The scrubbing roller of a pool robot is split in two halves on one axis. This part is the rigid body inside one half. Measure z along that axis from the robot's centre plane, in mm.

- A rubber sleeve with fins covers it from z 1.5 to 99. Its bore is 38 at the outer end, with three grooves, 3.6 wide, that run from there to z 59. It must not slip or creep round.
- At the outer end a pinion drives it through a hexagon, 11 across flats, from z 85.5 to 99. A 2.9 × 13 tapping screw runs through the pinion's end and holds the two together.
- At the inner end it turns on a fixed steel pin, 8 in diameter, which reaches z 12. The pin must not wander along the axis.
- The pin's holder ends at z 1.2.
- Past the outer end stands the side wall of the roller's tunnel, at z 101.25 where it comes nearest.
- Torque is 0.2 N m at about 100 rpm, and up to 1.1 N m when the roller jams.
- It runs in chlorinated water with grit.
- 60,000 a year.

The torque enters at a hexagon and leaves through rubber, so both joints are positive. Three keys, 3.6 mm wide and 42 mm long, stand 0.9 mm proud of the surface. At a radius of 20 mm they share 0.2 / 0.02 = 10 N. In a jam it is 1.1 / 0.02 = 55 N, on flanks of 3 × 0.9 × 40 = 108 mm² inside the sleeve. That is 0.5 MPa, which the rubber bears.

It is injection moulded in ABS. The outside tapers from 39 mm at the driven end to 37 mm at the inner end. That is the mould's draft, and it also helps the sleeve on.

A solid roller would cool slowly and shrink unevenly, so this one is a shell with a central tube, joined by a 3.5 mm web at z 82.

The hexagon socket has 0.15 mm of play. The pin's bore is 8.4 mm and has a floor at z 12.3, 0.3 mm from the pin. The shell ends at z 101, so the roller itself can shift outward by 0.25 mm before it meets the wall. Together that limits the pin's drift to 0.55 mm. The screw bites into the web and the tube behind it.

The part in CadQuery (millimetres):

```python
"""Brush core."""

import math
import cadquery as cq

THICK = 3.5
DRAFT = 0.6
SMALL_PILOT = 2.3
BRUSH_IN = 1.5
BRUSH_OUT = 99
CORE_R = 19.5
CORE_WEB = 82
CORE_END = 101
HEX_AF = 11
BRUSH_PIN = (8, 24)


def lean(height, angle=DRAFT):
    return height * math.tan(math.radians(angle))


def boss(at, d, length, draft=DRAFT):
    """Round bosses, or cored pockets, that narrow as they run along the axis."""
    return cq.Solid.makeCone(d / 2, d / 2 - lean(length, draft), length, cq.Vector(*at), cq.Vector(0, 0, 1))


def facing_down(at):
    return cq.Workplane(cq.Plane(origin=at, xDir=(1, 0, 0), normal=(0, 0, -1)))


def core_r(z):
    return CORE_R - lean(BRUSH_OUT - z)


def core_keys():
    key = facing_down((CORE_R - 0.5, 0, CORE_END)).rect(2.8, 3.6).extrude(42, taper=DRAFT)
    return [key.rotate((0, 0, 0), (0, 0, 1), 120 * k) for k in range(3)]


def make_brush_core():
    web = CORE_WEB + THICK
    core = (
        cq.Workplane("XZ")
        .polyline([
            (core_r(BRUSH_IN), BRUSH_IN),
            (core_r(CORE_END), CORE_END),
            (CORE_R - 2.6, CORE_END),
            (CORE_R - 2.8, web),
            (8.6, web),
            (8.4, BRUSH_OUT),
            (0, BRUSH_OUT),
            (0, BRUSH_IN),
            (5.8, BRUSH_IN),
            (5.8 + lean(CORE_WEB - 10), CORE_WEB - 8),
            (6.7, CORE_WEB),
            (core_r(BRUSH_IN) - 1.6 - lean(CORE_WEB), CORE_WEB),
            (core_r(BRUSH_IN) - 1.6, BRUSH_IN),
        ])
        .close()
        .revolve(360, (0, 0, 0), (0, 1, 0))
    )
    for key in core_keys():
        core = core.union(key)
    hexagon = (
        facing_down((0, 0, BRUSH_OUT))
        .polygon(6, (HEX_AF + 0.15) / math.cos(math.radians(30)))
        .extrude(BRUSH_OUT - web, taper=DRAFT)
    )
    pilot = facing_down((0, 0, web)).circle(SMALL_PILOT / 2).extrude(10)
    return (
        core.cut(hexagon)
        .cut(boss((0, 0, BRUSH_IN), BRUSH_PIN[0] + 0.4, BRUSH_PIN[1] / 2 + 0.3 - BRUSH_IN))  # runs on the centre pin, and its floor keeps that in place
        .cut(boss((0, 0, BRUSH_IN), BRUSH_PIN[0] - 1.2, CORE_WEB - 6 - BRUSH_IN))
        .cut(pilot)
    )


result = make_brush_core()
```
